Between a clear plastic battery tube and its rigid plastic clamp, something soft must hold the tube without slipping and without loading it hard. Each clamp has two halves that close face to face on a 74 mm bore, 12 mm wide, round a tube turned to 69 mm there. That leaves a gap of 2.5 mm. The tolerances of the tube, the clamp and the soft piece's own thickness can together change its squeeze by about 0.35 mm either way. Each half gets its own piece, which must stay clear of the joint faces. The screws should see no more than about 200 N each from it. It lives in sea water down to 100 m, and 240 are needed each year.

The gap is fixed at 2.5, so the free thickness decides the grip. Sheet of 3 mm is squeezed by 0.5, or 17%, and still by about 0.15 when every tolerance goes the wrong way. EPDM of 40 Shore is soft and stands sea water.

Rubber hardly changes volume, so a plain strip shut in this gap would push back hard. Five slots, 4 wide and about 17 long, give it room to bulge. Between them 3 mm webs remain, with 4 mm along each edge, so the strip can still be handled and glued.

It covers 170° of its half, which leaves about 3 mm free at each end, and the rubber is not pinched between the clamp's faces.

The strip is laser-cut flat and bends into the clamp by hand when it is glued.

CAD program (CadQuery, mm):

```python
"""Battery liner."""

import math
import cadquery as cq

CLAMP_T = 12
POD_SEAT_D = 69
LINER_ARC = 170
POD_LINER, POD_LINER_FREE = 2.5, 3  # 0.15 of squeeze is left with thin sheet, a small seat and a wide clamp
LINER_SLOTS, LINER_PITCH, LINER_WEB = 5, 33, 3  # a row of slots, so many degrees apart, gives the rubber room to bulge
POD_LINER_SLOT_W = 4


def arc(r, width, height, start, sweep):
    """A rectangle at radius r, revolved about Z from the angle start."""
    return (
        cq.Workplane("XZ")
        .center(r, 0)
        .rect(width, height)
        .revolve(sweep, (-r, 0), (-r, 1))
        .rotate((0, 0, 0), (0, 0, 1), start)
    )


d = POD_SEAT_D
fitted = POD_LINER
free = POD_LINER_FREE
slot = POD_LINER_SLOT_W

middle = d / 2 + fitted - free / 2
sweep = LINER_PITCH - math.degrees((LINER_WEB + slot) / middle)  # between the centres of a slot's ends
slot_end = cq.Workplane("YZ", origin=(middle - free, 0, 0)).circle(slot / 2).extrude(2 * free)

liner = arc(middle, free, CLAMP_T, 90 - LINER_ARC / 2, LINER_ARC)
for k in range(LINER_SLOTS):
    start = 90 + (k - LINER_SLOTS // 2) * LINER_PITCH - sweep / 2
    liner = liner.cut(arc(middle, 2 * free, slot, start, sweep))
    for angle in (start, start + sweep):
        liner = liner.cut(slot_end.rotate((0, 0, 0), (0, 0, 1), angle))

result = liner
```
